A test dummy with a steel skeleton is thrown to the floor many times. This is the outer form of its right foot, 12 a year.

Origin: the ankle's centre on top of the steel sole plate; forward is toward the toes.

- The sole is a flat plate, turned outward by 14°. It is 82 mm wide, and reaches 142 mm forward and 44 back. The foot should cover it, but not the 30 mm wide tongue that runs on behind the heel to 80 mm.
- A steel leg bar, 30 mm wide by 50 deep, rises from the origin and leans 2° inward. A weld up to 6 mm wide and 8 high runs round its base.
- The shin's shell, 60 by 76 mm at its lower end, sits on top at 84 mm.
- The foot goes on from above, over the bar, and needs no force to fit.
- It must look like a foot, survive knocks and add little weight. The skeleton carries the dummy.

A free shape at 12 a year does not pay for a mould, and it needs a close bar socket inside. Powder-printed PA12 gives both without supports, and it is tough enough for knocks. It is then painted.

The form is 84 mm high and runs from 144 mm ahead of the ankle to 60 behind, turned out by 14° with the sole. Its sides rise almost square from the plate, so there is no thin edge at the toes to chip. The lowest row has a fullness of 3.2, which covers the sole's rounded corner at the outer heel. At 2.8 that corner would show by about 1 mm.

The socket follows the bar's 2° lean with 0.3 mm of play all round. At the bottom it widens to 44 × 64 mm for 10 mm, as room for the weld. With a weld of full size that leaves 1 mm at the sides. The lean takes 0.5 mm of the height at the bar's inner face, so 1.5 mm is left above the weld there. A recess of 42 × 62 mm and 8 high would leave no gap at the sides, and the foot would stand 0.5 mm off the sole. The shin above keeps the foot down, so it has no screws.

A pocket of 44 × 68 mm, 13 deep, is sunk into the underside of the forefoot to save weight. A wall of 3.6 mm parts it from the weld's recess.

CAD program (build123d, mm):

```python
"""Right foot. The origin here is on the floor, midway between the dummy's ankles; the brief's origin lies at (101, 0, 66).
Z is up, and the toes point toward -Y, turned out toward +X."""

import functools
import math
from bisect import bisect
from itertools import accumulate
from build123d import *

BASE_T = 30
SLEW_H = 16
DISC_T = 10
DISC_TOP = BASE_T + SLEW_H + DISC_T
SOLE_T, ANKLE_X, SPLAY = 10, 101, 14
FOOT_POCKET, FOOT_POCKET_Y = (44, 68, 26), -74  # a wall parts it from the room for the leg's weld
PLAY = 0.3
LEG_BAR = (30, 50)
LEG_LEAN = 2
# The lowest row is fuller, to cover the sole's corner at the outer heel
FOOT_ROWS = [(66, -41, 41, -144, 58, 3.2), (73, -41, 41, -144, 59, 2.7), (80, -41, 41, -138, 60, 2.6), (94, -36, 36, -100, 58, 2.4), (108, -33, 33, -62, 51, 2.4), (128, -30, 30, -42, 42, 2.4), (150, -30, 30, -38, 38, 2.4)]
RIGHT, LEFT, BACK, FRONT, UP, DOWN = (Vector(v) for v in ((1, 0, 0), (-1, 0, 0), (0, 1, 0), (0, -1, 0), (0, 0, 1), (0, 0, -1)))
CUT = Mode.SUBTRACT


def sin(angle):
    return math.sin(math.radians(angle))


def cos(angle):
    return math.cos(math.radians(angle))


LEG_FOOT = DISC_TOP + SOLE_T
LEG_AXIS = Plane((ANKLE_X, 0, LEG_FOOT), x_dir=(cos(LEG_LEAN), 0, sin(LEG_LEAN)), z_dir=(-sin(LEG_LEAN), 0, cos(LEG_LEAN)))


def section(x, y0, y1, z0, z1, n, mid, slope, side):
    """The outline across X at x: y0 to y1 wide at height mid, z0 to z1 high. n: 2 an ellipse, 3 full, 6 nearly square; (above, below) if they differ. Both halves lean in from mid by slope, the draft."""
    y, half, edges = (y0 + y1) / 2, (y1 - y0) / 2, []
    for high, power in zip((z1 - mid, z0 - mid), n if isinstance(n, tuple) else (n, n)):
        if abs(high) < 1e-6:
            edges.append(Edge.make_line((x, y1, mid), (x, y0, mid)))
            continue
        lean = min(slope * abs(high), 0.6 * half)
        turns = [k * math.pi / 400 for k in range(401)]
        rise = [abs(math.sin(t)) ** (2 / power) if 0 < k < 400 else 0 for k, t in enumerate(turns)]
        fine = [Vector(x, y + (half - lean * r) * math.copysign(abs(math.cos(t)) ** (2 / power), math.cos(t)), mid + high * r) for t, r in zip(turns, rise)]
        run = [0, *accumulate((b - a).length for a, b in zip(fine, fine[1:]))]
        spots = [(bisect(run, s := run[-1] * k / 12) - 1, s) for k in range(1, 12)]
        points = [fine[0], *(fine[i] + (fine[i + 1] - fine[i]) * ((s - run[i]) / (run[i + 1] - run[i])) for i, s in spots), fine[-1]]
        ways = [Vector(0, -lean, way * high).normalized() * (run[-1] / 12) for way in (1, -1)]
        edges.append(Edge.make_spline(points, ways, parameters=list(range(13)), scale=False))
    return Wire([edges[side < 0], Edge.make_line((x, y0, mid), (x, y1, mid))] if side else edges)


def rounded(s, depth, how):
    """Rows that close the end s over depth: a "dome", a barrel about "y" or "z" (which narrows at its tip, for draft), or "flat" with an edge of that radius."""
    x, y0, y1, z0, z1, n, mid = s
    y, out = (y0 + y1) / 2, []
    for f in (0.12, 0.2, 0.3, 0.4, 0.5, 0.6, 0.7, 0.8, 0.87, 0.93, 0.97, 0.99, 1):
        fy, fz = {"dome": (f, f), "y": (1, f), "z": (f, 1 - (1 - f) ** 4 * 1.3), "flat": (1, 1)}[how]
        edge = abs(depth) * (1 - f) * (how == "flat")
        out.append((x + depth * (1 - math.sqrt(1 - f * f)), y + (y0 - y) * fy + edge, y + (y1 - y) * fy - edge, mid + (z0 - mid) * fz + edge, mid + (z1 - mid) * fz - edge, n, mid))
    return out


def even(rows):
    """Rows at even steps, on curves that pass through the given ones and never overshoot them: a loft through uneven sections bulges."""
    flat = [(*r[:5], *(r[5] if isinstance(r[5], tuple) else (r[5], r[5])), r[6]) for r in rows]
    steps = [math.hypot(b[0] - a[0], max(abs(v - u) for u, v in zip(a[1:5], b[1:5]))) for a, b in zip(flat, flat[1:])]
    rates = [[(v - u) / h for u, v in zip(a, b)] for a, b, h in zip(flat, flat[1:], steps)]
    slopes = [rates[0], *([2 * p * q / (p + q) if p * q > 0 else 0 for p, q in zip(a, b)] for a, b in zip(rates, rates[1:])), rates[-1]]
    out, count = [], min(max(round(sum(steps) / 15), 20), 40)
    for i in range(count):
        s, k = i * sum(steps) / (count - 1), 0
        while k < len(steps) - 1 and s > steps[k]:
            s, k = s - steps[k], k + 1
        t, h = s / steps[k], steps[k]
        r = [(1 + 2 * t) * (1 - t) ** 2 * a + t * (1 - t) ** 2 * h * p + t * t * (3 - 2 * t) * b + t * t * (t - 1) * h * q for a, b, p, q in zip(flat[k], flat[k + 1], slopes[k], slopes[k + 1])]
        out.append((*r[:5], (r[5], r[6]), r[7]))
    return out


def laid(rows, wall, start, end, past):
    rows = [(*r[:5], r[5] if len(r) > 5 else 2.5, r[6] if len(r) > 6 else (r[3] + r[4]) / 2) for r in rows]
    if wall:
        slope = lambda k, i: (rows[min(k + 1, len(rows) - 1)][i] - rows[max(k - 1, 0)][i]) / (rows[min(k + 1, len(rows) - 1)][0] - rows[max(k - 1, 0)][0])
        rows = [(r[0], *(r[i] + wall * math.hypot(1, slope(k, i)) * (1 if i % 2 else -1) for i in range(1, 5)), *r[5:]) for k, r in enumerate(rows)]
    for way, how in ((1, start), (-1, end)):
        first, rest = (rows[0], rows[1:]) if way > 0 else (rows[-1], rows[-2::-1])
        first = (first[0] + way * (wall if how else -past * bool(wall)), *first[1:])
        rows = ((rounded(first, way * max(how[0] - wall, 1), how[1]) if how else [first]) + rest)[::way]
    return even(rows)


def body(rows, wall=0.0, start=None, end=None, side=0, past=1.0, draft=1.5, at=Plane.XY):
    """A smooth solid along X through rows (x, y0, y1, z0, z1, n, mid); n and mid may be left off; mid = z0 (a flat bottom) is for solid bodies with square or dome ends only.
    start, end: (depth, "dome", "y", "z" or "flat") closes that end inside the first or last x, round or with an edge radius, and the next row lies further in than depth; None cuts it square and leaves it open.
    With wall: the room inside, which runs past an open end. side: 1 or -1 gives only what lies above or below mid; a room then reaches 1 past it, so that a half shell is the one less the other. at: where X, Y and Z lie."""
    rows = [(*r[:6], r[6] - side * bool(wall)) for r in laid(rows, wall, start, end, past)]
    near = [(rows[max(k - 1, 0)], rows[min(k + 1, len(rows) - 1)]) for k in range(len(rows))]
    steep = [min(math.hypot(1, max(abs(b[1] - a[1]), abs(b[2] - a[2])) / (b[0] - a[0])), 4) for a, b in near]
    return Solid.make_loft([at * section(*r, math.tan(math.radians(draft)) * s, side) for r, s in zip(rows, steep)])


UPRIGHT = Plane((0, 0, 0), x_dir=UP, z_dir=BACK)


def skin(rows, wall=0.0, fullness=2.3, at=UPRIGHT, **ends):
    """A limb's outer shape through its rows, or with wall the room inside it."""
    return body([(*r[:5], r[5] if len(r) > 5 else fullness) for r in rows], wall, draft=0, at=at, **ends)


def socket(axis, size, ends):
    """The way for a bar of the skeleton; size: its two sides."""
    with Locations(axis.offset(sum(ends) / 2)):
        Box(size[0] + 2 * PLAY, size[1] + 2 * PLAY, ends[1] - ends[0], mode=CUT)


@functools.cache
def make_right_foot():
    at = Pos(ANKLE_X, 0, 0) * Rot(0, 0, SPLAY) * UPRIGHT.location
    with BuildPart() as part:
        add(skin(FOOT_ROWS, at=Plane(at)))
        socket(LEG_AXIS, LEG_BAR, (-5, 100))
        with Locations(LEG_AXIS):  # room for the weld
            Box(LEG_BAR[0] + 14, LEG_BAR[1] + 14, 20, mode=CUT)  # its upper half, 10 high, lies in the foot
        with Locations(Pos(ANKLE_X, 0, LEG_FOOT) * Rot(0, 0, SPLAY) * Pos(0, FOOT_POCKET_Y, 0)):
            Box(*FOOT_POCKET, mode=CUT)
    return part.part


result = make_right_foot()
```
